I need a mount that holds a flat servo inside a thin drone wing or tail, behind an opening in the lower skin. Four per aircraft, 400 a year. The servo must come out through the opening with a screwdriver.

Datum is the opening's centre, x forward, y along the span, z into the wing from the skin's inner face. The opening is 36 mm in x by 67 mm in y. The servo is 30 × 32 mm and 10 mm thick, centred in x, from y -17 to 15, with its mid-plane at z 5.5. Two lugs 2 mm thick reach 7 mm further, to y -24, with screw holes 18 mm apart. The servo's arm turns at y 18 and its lead leaves beside the lugs. A flush cover has four screws at 26 × 58 mm.

Stringers leave 54 × 79 mm free, and the depth is 12 mm. Stall torque is 0.7 N m about the span axis.

Depth rules this one. The servo takes 10.5 mm of the 12, so there is no floor over it: the frame is an open ring, 11.5 mm high, and the servo drops in from outside.

A flange of 42 × 74 mm, 2 mm thick, bonds to the skin. It laps the opening by 3 mm or more all round and replaces the stiffness that the cut took away. The pocket is 30.6 × 49 mm, which fits the servo's 30 mm closely, so the walls take the link's pull, and leaves room at one end for the arm.

At the other end a block gives the lugs a seat at z 6.5, with pilot holes for tapping screws driven from below. The stall torque pulls one screw with 0.7 / 0.018 = 39 N and presses the other lug on its seat. A 5 mm gap between them lets the lead out. Four bosses 8 mm high take the cover's screws.

It is printed in ASA on its flange, and so bonds and expands like the skin. The lugs' two seats reach 12.8 mm out over the open pocket, so they are printed on supports, which are broken out from below.

The part in CadQuery (millimetres):

```python
"""Servo frame. Here y = 0 is at the servo's arm, so the opening's centre, the brief's datum, lies at y = -18."""

import cadquery as cq

BOND = 0.05  # bond line between a frame and its skin
SERVO = (10, 30, 32)
SERVO_GAP = 3
SERVO_LUG = 7
SERVO_LUG_PITCH = 18
SERVO_RISE = 5.5
BAY = (42, 74, 11.5)
BAY_POCKET = (30.6, 49)
BAY_Y = -18
BAY_WALL, BAY_SCREWS, BAY_BOSS = 2, (26, 58), (5.5, 8)
TAPPING_PILOT = 1.8
ON = (True, True, False)
LUG_Y, LUG_Z = -SERVO_GAP - SERVO[2] - SERVO_LUG / 2, SERVO_RISE + 1

bay = cq.Workplane("XY", origin=(0, BAY_Y, BOND))
lugs = cq.Workplane("XY", origin=(0, LUG_Y, LUG_Z))

wall = bay.box(BAY_POCKET[0] + 2 * BAY_WALL, BAY_POCKET[1] + 2 * BAY_WALL, BAY[2], centered=ON)
bosses = bay.rarray(*BAY_SCREWS, 2, 2).circle(BAY_BOSS[0] / 2).extrude(BAY_BOSS[1])
screw_holes = bay.rarray(*BAY_SCREWS, 2, 2).circle(TAPPING_PILOT / 2).extrude(BAY[2])
pocket = bay.box(*BAY_POCKET, BAY[2], centered=ON)
lug_rest = lugs.center(0, -0.3).box(BAY_POCKET[0], SERVO_LUG + 0.2, BAY[2] + BOND - LUG_Z, centered=ON)
lug_holes = lugs.rarray(SERVO_LUG_PITCH, 1, 2, 1).circle(TAPPING_PILOT / 2).extrude(BAY[2])
lead = cq.Workplane("XY", origin=(0, LUG_Y, BOND + BAY_WALL)).box(5, 2 * SERVO_LUG, BAY[2], centered=ON)

result = (
    bay.box(*BAY[:2], BAY_WALL, centered=ON)
    .edges("|Z")
    .fillet(4)
    .union(wall)
    .union(bosses)
    .cut(screw_holes)
    .cut(pocket)
    .union(lug_rest)
    .cut(lug_holes)
    .cut(lead)  # the lead's way out
)
```
